The user of a chiller fills it until the liquid in a clear gauge tube reaches a mark on the front panel. This part is the pane in front of that tube, and it carries the mark.
- The panel has an opening of 10 × 21 mm. A printed film covers the panel's front, with a smaller opening of 6 × 17 mm on the same centre.
- The pane sticks to the film's adhesive back, inside the panel's opening.
- The tube's front is 2 mm behind the film's back.
- The full level is at the centre of the opening. The mark must survive years of wiping with a damp cloth.
- 1,500 a year.

The pane has to be clear and flat, so I laser cut it from 1 mm acrylic sheet, and the same laser engraves the mark.

It measures 9 × 20 mm. That leaves 0.5 mm all round in the panel's opening, and 1.5 mm of lap on the film's adhesive. At 1 mm thick it stays 1 mm clear of the tube.

The mark is a groove 0.2 mm wide and 0.3 mm deep across the full 6 mm that shows. Being cut into the sheet, it cannot be wiped off as a print could. It is on the centre line, so the pane fits either way up.

The model, in FreeCAD:

```python
"""Level window."""

import FreeCAD as App
import Part
from FreeCAD import Vector

WINDOW_T = 1
LEVEL_SIZE = (6, 17)


def pane(w, h):
    w, h = w + 3, h + 3
    sheet = Part.makeBox(w, h, WINDOW_T, Vector(-w / 2, -h / 2, 0))
    corners = [e for e in sheet.Edges if abs(e.CenterOfMass.z - WINDOW_T / 2) < 1e-6]
    return sheet.makeFillet(0.5, corners)


window = pane(*LEVEL_SIZE)
mark = Part.makeBox(
    LEVEL_SIZE[0], 0.2, 0.6, Vector(-LEVEL_SIZE[0] / 2, -0.1, WINDOW_T - 0.3)
)  # the full mark
window = window.cut(mark)

result = window
Part.show(result)
```
